Please design the metal centre of a drive wheel; we build 400 wheels a year. Take z = 0 at the hub shaft's mounting face, z outward. The shaft has a 28 spigot, 10 long, and six M5 threads on a 45 circle. A cap 28 across covers the spigot's end, out to z = 13. Inboard, the shaft's flange is 58 across, and behind it a hub housing 70 across comes out to z = −11. A polyurethane tread, 160 outside and 7 thick, is moulded on to your part from z = −46 to z = 4. The wheel carries up to 2.9 kN at the tread's middle and passes 44 N m. Technicians will change worn wheels with hand tools, and spigots tend to stick. Floors are dry, indoors.

The tread sits inboard of the face it hangs from, so the core is a deep cup over the hub. It is round everywhere except for its holes, and is turned from C45 bar.

The rim is 146 across for the 7 mm tread. It stops at z = 0, so the last 4 of the tread wrap over its rounded outer edge. Inside, a conical pocket opens from 104 to 134. It clears the 70 housing and leaves a wall of 21 at the web and 6 at the open edge.

The web is 10 thick at the screws. Six M5 on the 45 circle see 44/0.0225 = 2.0 kN in all; at about 6 kN of preload each and a friction of 0.12 they hold 4.3 kN. Their heads sink 4 into counterbores and stay below the face in a recess 60 across. Two M5 threads between them let screws jack a stuck wheel off. The outer disc is 124 across. Paint is masked off the seats.

The model, in build123d:

```python
"""Wheel core. Origin on the face that lies on the hub shaft."""

import math
from build123d import *

TYRE_W = 50
TYRE_Y = 283
DISC_D = 124
DISC_PROUD = 9
RECESS_D = 60
RECESS_DEPTH = 3
BOSS_D = 28
WHEEL_SCREW_CIRCLE = 45
WHEEL_WEB, WHEEL_POCKET, WHEEL_POCKET_MOUTH, WHEEL_BORE_DEPTH = 10, 104, 134, 4
RIM_D, TYRE_SKIRT = 146, 4  # the tread lies 7 thick on the core's rim and covers its outer edge
CORE_W = TYRE_W + DISC_PROUD
WHEEL_SEAT_Y = TYRE_Y + CORE_W - RECESS_DEPTH - WHEEL_WEB
CLEAR = {3: 3.4, 4: 4.5, 5: 5.5, 6: 6.6, 8: 9, 10: 11}
COUNTERBORE_M5 = 9.5


def circle_of(diameter, count, start=0, x=0, y=0):
    turns = [math.radians(start + 360 * k / count) for k in range(count)]
    return [(x + diameter / 2 * math.cos(t), y + diameter / 2 * math.sin(t)) for t in turns]


def half_section(*points):
    """Half of a turned piece, from (diameter, z) points."""
    return Plane.XZ * Face(Wire.make_polygon([(d / 2, z) for d, z in points]))


def rims(part, diameter, *heights):
    """The round edges of that diameter at those heights."""
    return [e for e in part.edges().filter_by(GeomType.CIRCLE) if abs(2 * e.radius - diameter) < 0.01 and any((e.arc_center - Vector(0, 0, z)).length < 0.01 for z in heights)]


CORE_BACK, CORE_FACE = TYRE_Y - WHEEL_SEAT_Y, WHEEL_WEB + RECESS_DEPTH
RIM_END = CORE_BACK + TYRE_W - TYRE_SKIRT
JACK_HOLES = circle_of(WHEEL_SCREW_CIRCLE, 2, 90)

with BuildPart() as core:
    revolve(half_section((BOSS_D, 0), (WHEEL_POCKET, 0), (WHEEL_POCKET_MOUTH, CORE_BACK), (RIM_D, CORE_BACK), (RIM_D, RIM_END), (DISC_D, RIM_END), (DISC_D, CORE_FACE),
                         (RECESS_D, CORE_FACE), (RECESS_D, WHEEL_WEB), (BOSS_D, WHEEL_WEB)), Axis.Z)
    fillet(rims(core, DISC_D, CORE_FACE) + rims(core, WHEEL_POCKET, 0), 3)
    fillet(rims(core, RIM_D, RIM_END), TYRE_SKIRT / 2)
    chamfer(rims(core, BOSS_D, 0) + rims(core, RECESS_D, CORE_FACE), 0.8)
    with Locations((0, 0, WHEEL_WEB)):
        with PolarLocations(WHEEL_SCREW_CIRCLE / 2, 6):
            CounterBoreHole(CLEAR[5] / 2, COUNTERBORE_M5 / 2, WHEEL_BORE_DEPTH)
        with Locations(*JACK_HOLES):
            Hole(5 / 2)

result = core.part
```
